A toy robot needs the back of its body, 200,000 a year, which meets the front shell at y = 0 (origin on the paper under the neck, z up, rear toward +y) and closes round two 9.4 mm shoulder pegs at z = 46.9, flanged inboard of x = ±15.1, and a hexagonal neck spigot 12.8 mm over corners, flanged below z = 57.6. The front shell offers 4 mm bosses with 1.6 mm pilots for 2 × 8 screws with 3.8 mm heads, ending at y = −6 (x = ±10.2, z = 52.5) and y = −8 (x = ±16.5, z = 28); the chassis has its floor's top at z = 7.3, sends two such screws up at x = ±7, y = 28.2 through 1.2 mm seats whose tops are at z = 9.2, and carries 18 mm wheels at x = ±18, y = −0.6, and a cell bay and contacts that reach y = 26.2 and z = 25.1. A child may press on the head with 50 N or pull a hand with 70 N.

Two loads set the inside of this shell: the push on the head, which must reach the chassis, and the pull on the arms. ABS, moulded with a 1.2 mm wall, does both and gives the rounded back that the cell bay needs; it reaches y = 35.1.

Four tubes, 6.2 mm across at their ends, run forward past the seam to the front shell's bosses and swallow them by 1 mm, which fixes the halves sideways. Each screw head bears on a 1.2 mm floor deep in its tube, so that an 8 mm screw is long enough. The wells open to the rear and are formed by the cavity.

A rib at x = ±23, y = 10 stands 0.2 mm above the chassis floor. When the head is pressed and the shell gives that much, these ribs share the load with the screw bosses. A deck at z = 40.5 ties the shoulder seats together. The groove round the back of the skirt is 0.5 mm deep and backed inside, so that about 1 mm of wall remains there.

The model, in CadQuery:

```python
"""Rear shell."""

import math
import cadquery as cq

SIDES = (1, -1)  # left, right
FAR, PAST = 40, 2  # a length that reaches through any shell; how far a half's form runs past the seam
WALL = 1.2
THIN = 1.0
SHOW_RIB = 0.9
DRAFT = 1
SEAT_DRAFT = 0.6
FIT, SLIP = 0.05, 0.1  # a side: round a bought pin or can; between two mouldings
RUN = 0.2  # on the diameter
PILOT_D = 1.6
CLEAR_D = 2.4
BOSS_D = 4
WELL_D = 4.2
HEM_Z, SHELF_Z = 6.6, 35.3
SKIRT_ROWS = [
    (HEM_Z, 27.7, 9.0, 25.5, 15.2, 35.1, 1), (9.6, 27.9, 11.0, 25.8, 17.2, 35.1, 1), (12.6, 27.9, 13.5, 26.0, 19.0, 35.1, 1),
    (15.6, 27.5, 14.5, 25.7, 19.5, 34.4, 1), (19, 26.8, 14.5, 25.0, 19.2, 33.2, 1), (23, 25.7, 14.0, 24.0, 18.3, 31.5, 1),
    (27, 24.6, 13.2, 22.9, 17.2, 29.6, 1), (30.5, 23.6, 12.5, 22.0, 16.3, 28.0, 1), (33, 22.9, 12.0, 21.3, 15.6, 26.9, 1)]
SKIRT_LEAN = 0.28  # inward for each millimetre of height
SHELF_EDGE = [(34.2, 0.35), (34.8, 0.65), (35.15, 1.1), (SHELF_Z, 1.7)]  # height, step in from the last row
ARCH_ROWS = [(10.6, 27.2), (13, 29), (15, 29.8), (18, 28.8), (30, 23.4)]  # wheel arch: height, half width
ARCH_HALF, ARCH_ROOT, ARCH_FLANK = 8.8, 3, 0.6
GROOVE_Z, GROOVE_H, GROOVE_DEPTH, GROOVE_FROM = 15.8, 2.6, 0.5, 11.2
TORSO_HALF, TORSO_TOP, EDGE_R = 17.3, 57, 1.1
BACK_ROW = (5.5, 15.8, 8.4, 16, 1)  # as a row of the skirt
COLLAR_R, COLLAR_TOP = 11.8, 58.9
BODY_SCREWS = [(10.2, 52.5, 7), (16.5, 28, 9)]  # x, z, how far the rear shell's tube reaches past the seam
BODY_TUBE_D, REGISTER = 6.2, 1  # the front shell's bosses enter the tubes so far
DECK_Z, DECK_HOLE_R = 40.5, 4  # a deck ties the shoulder seats together against an arm that is spread; the eyes' leads pass its hole
REST_X, REST_Y, REST_H = 23, 10, 5  # ribs of the rear shell that bear on the chassis behind the wheels when a hand presses
SPIGOT_R = 6.4
SHOULDER_Z = 46.9
PEG_D = 9.4
PAD_X = 15.1
FLOOR_Z = 6.1
FLOOR_TOP = FLOOR_Z + WALL
CHASSIS_SCREWS = (7, 28.2)
CHASSIS_BOSS_TOP, POCKET_L = 16.5, 1.5
BOARD_Z = 9.2


def slope(angle):
    return math.tan(math.radians(angle))


def both_sides(*points):
    return [(side * x, *rest) for x, *rest in points for side in SIDES]


def slab(z0, z1, draft=SEAT_DRAFT):
    """All between two heights, thinning away from the seam by the draft; a negative draft thickens it."""
    reach = min(FAR, 0.4 * (z1 - z0) / slope(abs(draft)))
    drop = reach * slope(draft)
    points = [(0, z0), (reach, z0 + drop), (reach, z1 - drop), (0, z1), (-reach, z1 - drop), (-reach, z0 + drop)]
    return cq.Workplane("YZ", origin=(-FAR, 0, 0)).polyline(points).close().extrude(2 * FAR)


def post(d, length, draft=SEAT_DRAFT):
    """A boss or core pin up from z = 0, d across at its foot and growing by the draft."""
    return cq.Solid.makeCone(d / 2, d / 2 + length * slope(draft), length)


def seam(y=0):
    """All that lies behind the plane at y."""
    return cq.Workplane(origin=(0, y, 0)).box(2 * FAR, FAR, 2 * FAR, centered=(True, False, False))


def rib(x0, x1, z0, z1, y=0):
    """A rib of these sides at y, which thickens by the draft on its way to the rear wall."""
    length = FAR / 2
    grow = length * slope(DRAFT)
    return (
        cq.Workplane("XZ", origin=((x0 + x1) / 2, y + length, (z0 + z1) / 2))
        .rect(abs(x1 - x0) + 2 * grow, z1 - z0 + 2 * grow)
        .extrude(length, taper=DRAFT)
    )


def plan(half, side_y, end_x, end_y, depth, fullness, inset=0, past=PAST):
    """Half of the body from above: straight sides, corner facets and a bowed end, moved in by inset."""
    lean, end_slope = slope(DRAFT), 2 * (depth - end_y) / end_x
    side_x, across = half - side_y * lean - inset, math.hypot(1, end_slope)
    ease = min(0.45 * inset, 0.4 * (half - side_y * lean - end_x))
    end_x, end_y = end_x - inset + ease, end_y - inset * across + (inset - ease) * end_slope
    side_y, depth = side_y - (inset - ease) / (across + end_slope), depth - inset
    start_x = side_x + (side_y + past) * lean
    corner_y = end_y - (side_x - end_x) * end_slope
    chord_x, chord_y = (side_x + end_x) / 2, (side_y + end_y) / 2
    pull_x = chord_x + (side_x - chord_x) * fullness
    pull_y = chord_y + (corner_y - chord_y) * fullness
    return (
        cq.Workplane()
        .moveTo(start_x, -past)
        .lineTo(side_x, side_y)
        .bezier([(pull_x, pull_y), (end_x, end_y)], includeCurrent=True)
        .bezier([(0, 2 * depth - end_y), (-end_x, end_y)], includeCurrent=True)
        .bezier([(-pull_x, pull_y), (-side_x, side_y)], includeCurrent=True)
        .lineTo(-start_x, -past)
        .close()
    )


def even(rows, step):
    """Rows at even steps of their first two sizes, on curves that pass through the given ones and never overshoot them."""
    spans = [math.dist(a[:2], b[:2]) for a, b in zip(rows, rows[1:])]
    rates = [[(v - u) / h for u, v in zip(a, b)] for a, b, h in zip(rows, rows[1:], spans)]
    slopes = [rates[0], *([2 * p * q / (p + q) if p * q > 0 else 0 for p, q in zip(a, b)] for a, b in zip(rates, rates[1:])), rates[-1]]
    out, count = [], round(sum(spans) / step)
    for i in range(count + 1):
        s, k = i * sum(spans) / count, 0
        while k < len(spans) - 1 and s > spans[k]:
            s, k = s - spans[k], k + 1
        t, h = s / spans[k], spans[k]
        out.append([(1 + 2 * t) * (1 - t) ** 2 * a + t * (1 - t) ** 2 * h * p + t * t * (3 - 2 * t) * b + t * t * (t - 1) * h * q
                    for a, b, p, q in zip(rows[k], rows[k + 1], slopes[k], slopes[k + 1])])
    return out


def skirt(inset=0):
    """The flared skirt; moved in, it is a room that runs on below the hem. Hem and shelf lean by the draft."""
    rows = [(z, inset * math.hypot(1, SKIRT_LEAN), *row) for z, *row in SKIRT_ROWS]
    (_, step, *hem), (last_z, _, *last) = rows[0], rows[-1]
    if inset:
        rows = [(HEM_Z - 2, step + 0.2, *hem), *rows, (SHELF_Z - inset, step + SKIRT_LEAN * (SHELF_Z - inset - last_z), *last)]
    else:
        rows += [(z, step, *last) for z, step in SHELF_EDGE]
    sections = []
    for z, step, *row in even(rows, 2 if inset else 1):
        tilt = SEAT_DRAFT * (HEM_Z + SHELF_Z - 2 * z) / (SHELF_Z - HEM_Z)
        sections.append(plan(*row, step, PAST + inset).val().moved(cq.Location((0, 0, z), (1, 0, 0), tilt)))
    return cq.Workplane(obj=cq.Solid.makeLoft(sections))


def wheel_arches(inset=0):
    sections = []
    for z, half in even(ARCH_ROWS, 1.5):
        x, y = half - inset * 1.15, ARCH_HALF - inset * 0.3
        points = [(x + slope(DRAFT), -1, z), (x - y * slope(DRAFT), y, z), (x - ARCH_ROOT, y + ARCH_ROOT * ARCH_FLANK, z)]
        points += [(-u, v, w) for u, v, w in points[::-1]]
        sections.append(cq.Wire.makePolygon([cq.Vector(*p) for p in points], close=True))
    return cq.Workplane(obj=cq.Solid.makeLoft(sections))


def back(inset=0):
    above = (
        cq.Workplane(cq.Plane((0, 0, TORSO_TOP - inset), (1, 0, 0), (0, slope(DRAFT), 1)))
        .rect(2 * FAR, 2 * FAR)
        .extrude(FAR)
    )
    rear = plan(TORSO_HALF, *BACK_ROW, inset, WALL).extrude(FAR).translate((0, 0, SHELF_Z - 3 * WALL)).cut(above)
    if not inset:
        rear = rear.faces(">Z").edges("not <Y").fillet(EDGE_R)
    return rear


def collar(inset=0):
    foot = TORSO_TOP - THIN - inset
    ring = cq.Workplane(origin=(0, 0, foot)).circle(COLLAR_R - inset).extrude(COLLAR_TOP + FIT - foot)
    if not inset:
        ring = ring.faces(">Z").edges().fillet(EDGE_R * 0.7)
    return ring.intersect(slab(0, COLLAR_TOP - inset))


def body(inset=0):
    """The solid form of the rear half of the body; moved in by the wall, its room."""
    return skirt(inset).union(wheel_arches(inset)).union(back(inset)).union(collar(inset))


def body_holes():
    """The holes that the seam halves: for the shoulders' pegs and the neck's spigot."""
    holes = (
        cq.Workplane(origin=(0, 0, TORSO_TOP))
        .polygon(6, 2 * (SPIGOT_R + SLIP))
        .extrude(COLLAR_TOP + THIN - TORSO_TOP)
    )
    length = TORSO_HALF - PAD_X + 2 * THIN
    for side in SIDES:
        start = side * (TORSO_HALF + PAD_X) / 2 - length / 2
        holes = holes.union(cq.Workplane("YZ", origin=(start, 0, SHOULDER_Z)).circle((PEG_D + RUN) / 2).extrude(length))
    return holes


def boss_pockets():
    """Cored from below into the webs between the chassis bosses and the wall."""
    x, y = CHASSIS_SCREWS
    return (
        cq.Workplane(origin=(0, 0, HEM_Z - THIN))
        .pushPoints(both_sides((x, y + (BOSS_D + POCKET_L) / 2)))
        .rect(BOSS_D - 2 * THIN, POCKET_L)
        .extrude(CHASSIS_BOSS_TOP - WALL - (HEM_Z - THIN), taper=SEAT_DRAFT)
    )


def screw_axis(x, z, reach):
    """Where a tube of the rear shell ends, with z toward the rear."""
    return cq.Location((x, -reach, z), (1, 0, 0), -90)


def body_shell():
    """The wall, the shoulder seats and their deck, the screw bosses and the neck's hole."""
    x, y = CHASSIS_SCREWS
    foot, top, ceiling = BOARD_Z, CHASSIS_BOSS_TOP, TORSO_TOP - THIN
    high_x, high_z, _ = BODY_SCREWS[0]
    tie = BOSS_D / 3
    deck = slab(DECK_Z - SHOW_RIB / 2, DECK_Z + SHOW_RIB / 2, -SEAT_DRAFT).cut(
        cq.Workplane().circle(DECK_HOLE_R).extrude(TORSO_TOP)
    )
    room = body(WALL).cut(deck)
    for side in SIDES:
        room = (
            room.cut(rib(side * PAD_X, side * FAR, DECK_Z, ceiling))
            .cut(rib(side * (x - BOSS_D / 2), side * (x + BOSS_D / 2), foot + 2 * FIT, top - 2 * FIT, y))
            .cut(rib(side * (high_x - tie), side * (high_x + tie), high_z, ceiling))
            .cut(rib(side * (REST_X - SHOW_RIB / 2), side * (REST_X + SHOW_RIB / 2), FLOOR_TOP + RUN, FLOOR_TOP + REST_H, REST_Y))
        )
    room = room.cut(
        cq.Workplane(origin=(0, 0, foot)).pushPoints(both_sides((x, y))).circle(BOSS_D / 2 - FIT).extrude(top - foot)
    )
    for screw in both_sides(*BODY_SCREWS):
        room = room.cut(cq.Workplane(obj=post(BODY_TUBE_D, FAR).moved(screw_axis(*screw))))

    shell = body().intersect(seam()).cut(room).cut(body_holes())
    for place in both_sides((x, y, foot)):
        shell = shell.cut(cq.Workplane(obj=post(PILOT_D, top - foot, -SEAT_DRAFT).moved(cq.Location(place))))
    return shell


low, high = GROOVE_Z - GROOVE_H / 2, GROOVE_Z + GROOVE_H / 2
groove = slab(low, high, -DRAFT).intersect(seam(GROOVE_FROM)).cut(skirt(GROOVE_DEPTH))
backing = (
    skirt(WALL * 0.7)
    .intersect(slab(low - THIN, high + THIN, -DRAFT))
    .intersect(seam(GROOVE_FROM - THIN))
    .cut(skirt(WALL + GROOVE_DEPTH * 0.7))
)
shell = body_shell().union(backing).cut(groove).cut(boss_pockets())
for x, z, reach in both_sides(*BODY_SCREWS):
    place = screw_axis(x, z, reach)
    register = cq.Solid.makeCone(BOSS_D / 2 + 2 * FIT, BOSS_D / 2 + FIT, REGISTER)
    clearance = cq.Solid.makeCylinder(CLEAR_D / 2, REGISTER + WALL)
    well = post(WELL_D, FAR).moved(cq.Location((0, 0, REGISTER + WALL)))
    shell = shell.union(cq.Workplane(obj=post(BODY_TUBE_D, reach).moved(place)))
    for tool in (register, clearance, well):
        shell = shell.cut(cq.Workplane(obj=tool.moved(place)))

result = shell
```
